- Seals the lid of an electronics case against the flat, die-cast or sheet deck that it is screwed to.
- Lid's rim: 180 × 124 mm outside, 2 mm wide, corners of radius 12.
- The lid's screws stop on posts inside, with the rim 1.5 mm above the deck.
- At one short end the rim has a gap, 42 mm wide, which a rubber grommet fills. The grommet stands on this seal; its foot starts 85.5 mm from the case's middle.
- The circuit board inside is 160 × 104 mm, on the same middle.
- Must keep out jets of water (IP55) from −20 to 40 °C outside, with a warm case.
- The lid is opened for repairs, and fitters work with the deck upright or overhead.
- 9,000 a year.

A fixed gap of 1.5 mm calls for a soft sheet that is a little thicker. I take 2 mm silicone, which is squeezed by a quarter and stays springy in frost and on a warm case.

It is one closed frame, 181 × 125 outside and 5 mm wide. That puts 0.5 outside the rim and 2.5 inside it, so a lid that goes on slightly off centre still lands on rubber. The inner edge lies 85.5 from the middle, just where the grommet's foot begins, and runs unbroken under the cable gap. The board's edge is 5.5 further in.

Self-adhesive sheet keeps the frame on the deck while the lid goes on, even overhead. A steel-rule die cuts the outline and the window in one stroke, with a cheap tool.

CAD program (build123d, mm):

```python
"""Case gasket."""

import math
from collections import namedtuple
from build123d import *

Bore = namedtuple("Bore", "at along d depth kind", defaults=["drill"])  # kind: drill, tap or ream
DOWN = (0, 0, -1)
PITCH = {3: 0.5, 4: 0.7, 5: 0.8, 6: 1.0, 8: 1.25, 10: 1.5, 12: 1.75, 20: 1.5, 25: 1.5}  # ISO 261, coarse; M20 and M25 fine
LEAD_IN = 0.5  # chamfer at the mouth of a fit


def tan(a):
    return math.tan(math.radians(a))


def corners(x, y):
    return [(x, y), (-x, y), (-x, -y), (x, -y)]


CASE_L = 180
CASE_W = 124
GASKET_FREE = 2


def turned(section, axis=Plane.XY):
    """A solid of revolution from its half section (radius, height)."""
    with BuildPart() as part:
        with BuildSketch(Plane(axis.origin, x_dir=axis.x_dir, z_dir=-axis.y_dir)):
            Polygon(*[p for p, q in zip(section, [*section[1:], section[0]]) if p != q], align=None)
        revolve(axis=Axis(axis.origin, axis.z_dir))
    return part.part


def along(at, way):
    return Plane(at, z_dir=way)


def slab(outline, z0, z1, corner=0, draft=0, plane=Plane.XY):
    """An outline with round corners, drawn at z0 and raised to z1; a positive draft narrows it on the way."""
    with BuildPart() as part:
        with BuildSketch(plane.offset(z0)) as plan:
            Polygon(*outline, align=None)
            if corner:
                fillet(plan.vertices(), corner)
        extrude(amount=abs(z1 - z0), dir=plane.z_dir * math.copysign(1, z1 - z0), taper=draft)
    return part.part


def oblong(length, width, x=0, y=0):
    return [(x + a, y + b) for a, b in corners(length / 2, width / 2)]


def drilled_depth(bore):
    return bore.depth + {"tap": 2 * PITCH.get(bore.d, 0), "ream": 1, "drill": 0}[bore.kind]


def drill(bores):
    """Cuts drilled, reamed and tapped holes, each with its drill's point, from the part in hand."""
    cutters = []
    for bore in bores:
        r, deep = bore.d / 2, drilled_depth(bore)
        core = r - PITCH[bore.d] / 2 if bore.kind == "tap" else r
        mouth = LEAD_IN * (bore.kind == "ream")
        cutters.append(turned([(0, -1), (r + mouth, -1), (r + mouth, 0), (r, mouth), (r, bore.depth), (core, bore.depth), (core, deep), (0, deep + core * tan(31))], along(bore.at, bore.along)))
    if cutters:
        add(cutters, mode=Mode.SUBTRACT)


Flat = namedtuple("Flat", "outline corner thick holes windows taps reams drills", defaults=[(), (), (), (), ()])  # holes, reams and drills: x, y, d; windows: outline, corner; taps: x, y, thread


def flat_bores(flat):
    return [*[Bore((x, y, flat.thick), DOWN, d, flat.thick + 2 * PITCH[d], "tap") for x, y, d in flat.taps], *[Bore((x, y, flat.thick), DOWN, d, flat.thick + 1, "ream") for x, y, d in flat.reams],
            *[Bore((x, y, flat.thick), DOWN, d, flat.thick + 1) for x, y, d in flat.drills]]


CASE_GASKET = Flat(oblong(CASE_L + 1, CASE_W + 1), 12.5, GASKET_FREE, [], [(oblong(CASE_L - 9, CASE_W - 9), 7.5)])
flat = CASE_GASKET

with BuildPart() as part:
    add(slab(flat.outline, 0, flat.thick, flat.corner))
    for outline, corner in flat.windows:
        add(slab(outline, -1, flat.thick + 1, corner), mode=Mode.SUBTRACT)
    for d in {hole[2] for hole in flat.holes}:
        with Locations(*[(x, y, flat.thick) for x, y, size in flat.holes if size == d]):
            Hole(d / 2)
    drill(flat_bores(flat))

result = part.part
```
